- Job: stiffen a removable service cover of a mobile base where it is cut out round a fixed pedestal. One such piece lies on each of two covers, left and right.
- Datum: the pedestal's axis, x pointing sideways out of the base, heights from the cover's top face.
- Pedestal: 180 mm diameter, upright. The cover slides out along +x with this piece on it.
- Cover: flat 2 mm aluminium sheet. It starts at x = 0.5, where the other cover's half begins 1 mm away, and runs to x = 263. Near the middle it reaches y = ±230.
- Two M4 × 12 button-head screws at x = 18, y = ±125 pass through this piece and the cover. Their threads start 4 mm below the cover's top.
- Indoors, dry. Handled only at service.
- 200 a year.

The cover is weakest beside the pedestal, so this piece doubles it there. I cut it from 2 mm 5052 sheet: bonded to the cover it makes 4 mm, which is eight times as stiff as 2 mm alone. The M4 × 12 screws keep 12 − 2 − 4 = 6 mm of thread.

The shape is half a disc of 175 mm radius, starting at x = 0.5 like the cover. A 91 mm radius clears the pedestal by 1 mm and is open towards the seam, so the piece slides out sideways. Flats at y = ±135 leave 10 mm beyond the screw centres, and 5 mm holes give the screws some play.

It is flat, with no bends or threads, so laser cutting finishes the shape and needs no tool. Powder coating follows.

The part in OpenSCAD (millimetres):

```openscad
// Hatch. One half.

$fn = 360;

function four(x, y) = [[-x, -y], [x, -y], [-x, y], [x, y]];

SHEET = 2;
PEDESTAL_D = 180;
HATCH_D = 350;
HATCH_FLATS = 270;
PEDESTAL_GAP = 1;
HATCH_SEAM = 0.5;
HATCH_POSTS = four(18, 125);
LID_HOLE = 5;

// Cuts the pedestal's room and the screw holes out of a sheet.
module round_pedestal(posts) {
    difference() {
        children();
        circle(d = PEDESTAL_D + 2 * PEDESTAL_GAP);
        for (p = posts)
            translate(p)
                circle(d = LID_HOLE);
    }
}

linear_extrude(SHEET)
    round_pedestal(HATCH_POSTS)
        intersection() {
            circle(d = HATCH_D);
            translate([HATCH_SEAM, -HATCH_FLATS / 2])
                square([HATCH_D, HATCH_FLATS]);
        }
```
